We need a cover for the open ends of a crane's bridge rail, to keep dust and fingers out of the chamber where the hoist's wheels run. The rail is 70 mm wide and 105 mm high. An M10 bolt already crosses it, 30 mm from its end and 38 mm above its underside. This bolt holds the buffer inside, and the cover may share it. The buffer takes the trolley's blows, so the cover carries no load beyond handling. On both sides of the rail other parts begin 51 mm from the rail's end. The cover must come off with that one bolt, because the trolley is serviced through this end. It is used indoors and seen from the floor. Yearly need: 300.

With no load to carry, this is sheet work: 2 mm DC01, laser-cut, with two skirts folded to a U and then painted.

The skirts stand 71 mm apart. 70.2 mm would be too tight for the 70 mm rail: 0.08 mm of paint on each inner face takes 0.16 mm, which would leave 0.04 mm of play, and the fold and the extruded rail each vary by some tenths. At 71 mm, 0.84 mm is left after painting; so the cap slides over the rail, and the bolt draws the skirts onto its sides. The 10.5 mm hole lies 34 mm behind the outer face. This leaves 2 mm between the cap's back and the rail's end, so the rail's sharp corners stay out of the 2 mm inside bends.

The skirts are 50 mm deep at the bottom, which leaves about 11 mm of sheet behind the hole. They reach 46 mm along the rail and stay 5 mm clear of the parts beside it. Above the bolt they slope back to 18 mm. The back covers the full 105 mm of height.

The model, in FreeCAD:

```python
"""Bridge cap. X runs up from the rail's underside, Z from the cap's outer face along the rail, whose end lies at Z = 4."""

import FreeCAD as App
import Part
from FreeCAD import Vector

RAIL_W = 70
BRIDGE_H = 105
CAP_T, CAP_SKIRT, CAP_PLAY = 2, 18, 0.5  # the play on each side takes up paint, fold and rail; the bolt closes it
BRIDGE_STOP = 30
STOP_Z = 38
STOP_HOLE = 10.5


def rounded_box(length, width, height, z, radius):
    """A box along X, centred on Y, with its two long lower edges rounded."""
    box = Part.makeBox(length, width, height, Vector(0, -width / 2, z))
    edges = [e for e in box.Edges
             if abs(e.CenterOfMass.x - length / 2) < 1e-4 and abs(e.CenterOfMass.z - z) < 1e-4]
    return box.makeFillet(radius, edges)


def channel(width, height, wall, length):
    """A folded U, its back on the XY plane, with an inside radius of one thickness."""
    outer = rounded_box(length, width, height, 0, 2 * wall)
    inner = rounded_box(length, width - 2 * wall, height - wall, wall, wall)
    return outer.cut(inner)


CAP_W = RAIL_W + 2 * CAP_PLAY + 2 * CAP_T


def cap_side(height, stop):
    """A skirt of an end cap, seen from the side, with its ear for the stop bolt."""
    ear = CAP_T + stop + 16
    points = [(0, 0), (height, 0), (height, CAP_SKIRT), (height - 20, ear), (0, ear)]
    outline = Part.makePolygon([Vector(x, -CAP_W, z) for x, z in points + points[:1]])
    side = Part.Face(outline).extrude(Vector(0, 2 * CAP_W, 0))
    corners = [e for e in side.Edges
               if abs(e.CenterOfMass.y) < 1e-4 and abs(e.CenterOfMass.z - ear) < 1e-4]
    return side.makeFillet(4, corners)


height = BRIDGE_H
stop = BRIDGE_STOP + CAP_T
bolt_z = STOP_Z

part = channel(CAP_W, 2 * stop + 20, CAP_T, height)
part = part.common(cap_side(height, stop))
bolt_hole = Part.makeCylinder(STOP_HOLE / 2, 2 * CAP_W, Vector(bolt_z, -CAP_W, CAP_T + stop), Vector(0, 1, 0))

result = part.cut(bolt_hole).removeSplitter()
Part.show(result)
```
